A silicone suction cup must be changeable by hand, yet stay on a threaded stud. Design the piece between them, measured from its face on the stud's shoulder.

The stud is steel, G1/4, 12 mm long, with an O-ring 11 x 1.5 on an 11.2 mm neck 2.15 mm wide. Its shoulder is flat out to 16.6 mm. The cup's neck is 3.2 mm thick, with a bore of 22.5 mm and an outside of 35.5 mm. Inside the cup, nothing may exceed 29 mm in diameter or reach further than 10 mm below the top of the neck.

It carries 40 N of pull and a 150 N sideways knock at the neck. Loose film sucked into the cup must not shut the 5 mm air way. The mass limit is 20 g. We make 4,000 a year, too few to carry a costly tool. Fitters use an open-ended spanner.

At 7.4 cm³ this weighs 10 g in acetal but 58 g in steel; aluminium would need a finish. It is turned from acetal rod, as an unscrewing mould would weigh on 4,000 pieces.

The 24 mm spigot stretches the cup's neck by 7 %, and its 2.7 mm length squeezes the neck by 16 %. A 28.5 mm bead stands 2.25 mm proud to hold it. The nose tapers to 22 mm and leads the neck on.

A 1.5 mm end closes the nose. A nose 2 mm shorter and open to 13.2 mm would leave the stud's mouth only 3 mm inside: film with 2 mm of slack across that opening reaches the mouth and shuts the 5 mm air way. So the nose runs to the 10 mm limit, and the bore stops flat at 15.5 mm, 1 mm past a bottoming tap.

Three 3 mm holes drilled across the nose, 13.5 mm from the face on the stud's shoulder, give six side openings: 42 mm² against 20 mm² in the air way. They begin where the stud ends. To cover them all, film must fold 5 mm up the nose on every side. From the 29 mm limit, level with the nose's end, that is 5.1 mm up and 5.6 mm back along the cone instead of 3.5 mm straight across: 14 mm of slack over both sides. The cup brings film nearer as it folds up, so the loosest bag needs a test.

A 13.6 mm counterbore squeezes the O-ring by 20 %. The 30 mm shoulder is 7 mm high, with 27 mm spanner flats. At 1.5 N·m the clamp force is about 570 N, which resists 4.7 N·m of tilt against the knock's 1.05. Creep will lower that, so it needs a test.

The part in build123d (millimetres):

```python
"""Adapter. Tapped G1/4 (ISO 228), with a closed nose. Origin: the face on the stud's shoulder; the part runs from it toward -z, into the cup."""

from collections import namedtuple
from math import radians, tan
from build123d import *

Thread = namedtuple("Thread", "name d pitch core_d angle")
g14 = Thread("G1/4", 13.16, 1.337, 11.8, 55)
Stud = namedtuple("Stud", "thread length neck_d neck_width gland_d ring_bore ring_cord")
cup_stud = Stud(g14, length=12, neck_d=11.2, neck_width=2.15, gland_d=13.6, ring_bore=11, ring_cord=1.5)  # length to ISO 1179
gland_overrun = 0.15  # a gland is so much deeper than the relief is wide
gland_lead = 30  # degrees: a gland's mouth leads the ring in
tap_overrun = 2.5  # the lead of a bottoming tap goes past the full thread
edge = 0.3  # edge break and lead-in
fine_edge = 0.2  # the same beside narrow seats
adapter_d, adapter_height, adapter_flats = 30, 7, 27
spigot_d, spigot_length = 24, 2.7  # its shoulders squeeze the cup's neck by 16 %
bead_d, bead_land = 28.5, 0.8  # the cup's neck snaps over it
nose_d, nose_height = 22, 6.5  # a cone that leads the neck on
nose_end = 1.5  # closes the nose, so that film can't reach the stud's mouth
hole_count, hole_d = 3, 3  # holes drilled across the nose give six side openings
hole_depth = cup_stud.length + hole_d / 2  # they begin where the stud ends
bead_start = adapter_height + spigot_length
nose_start = bead_start + bead_land
adapter_length = nose_start + nose_height
thread_depth = cup_stud.length + tap_overrun
bore_depth = adapter_length - nose_end  # the tap drill's hole, with a flat floor


def half_section(points):
    """The face inside (radius, z) points, in the XZ plane."""
    with BuildSketch(Plane.XZ) as section:
        Polygon(*points, align=None)
    return section.sketch


def flat_cuts(flats, angle=0):
    """What two spanner flats take off a round."""
    with BuildSketch() as section:
        with PolarLocations(flats, 2, start_angle=angle):
            Rectangle(flats, flats)
    return section.sketch


def gland(joint, z=0, way=1):
    """Outline of the counterbore round a stud's O-ring, from its mouth at z to the female thread."""
    r, depth = joint.gland_d / 2, joint.neck_width + gland_overrun
    outline = [(r + fine_edge, 0), (r, fine_edge / tan(radians(gland_lead))), (r, depth), (joint.thread.d / 2, depth)]
    return [(radius, z + way * h) for radius, h in outline]


r, spigot, bead, nose = adapter_d / 2, spigot_d / 2, bead_d / 2, nose_d / 2
with BuildPart() as part:
    revolve(half_section([
        *gland(cup_stud, way=-1)[::-1], (r - edge, 0), (r, -edge), (r, -adapter_height),
        (spigot, -adapter_height), (spigot, -bead_start), (bead, -bead_start), (bead, -nose_start),
        (nose, -adapter_length), (0, -adapter_length), (0, -bore_depth), (g14.core_d / 2, -bore_depth),
        (g14.core_d / 2, -thread_depth), (g14.d / 2, -thread_depth)]), Axis.Z)
    extrude(flat_cuts(adapter_flats), -adapter_height, mode=Mode.SUBTRACT)
    with Locations((0, 0, -hole_depth)):
        with PolarLocations(hole_d, 2 * hole_count):  # both halves of each hole, from inside the bore outward
            Cylinder(hole_d / 2, bead_d / 2, rotation=(0, 90, 0), align=(Align.CENTER, Align.CENTER, Align.MIN), mode=Mode.SUBTRACT)

result = part.part
```
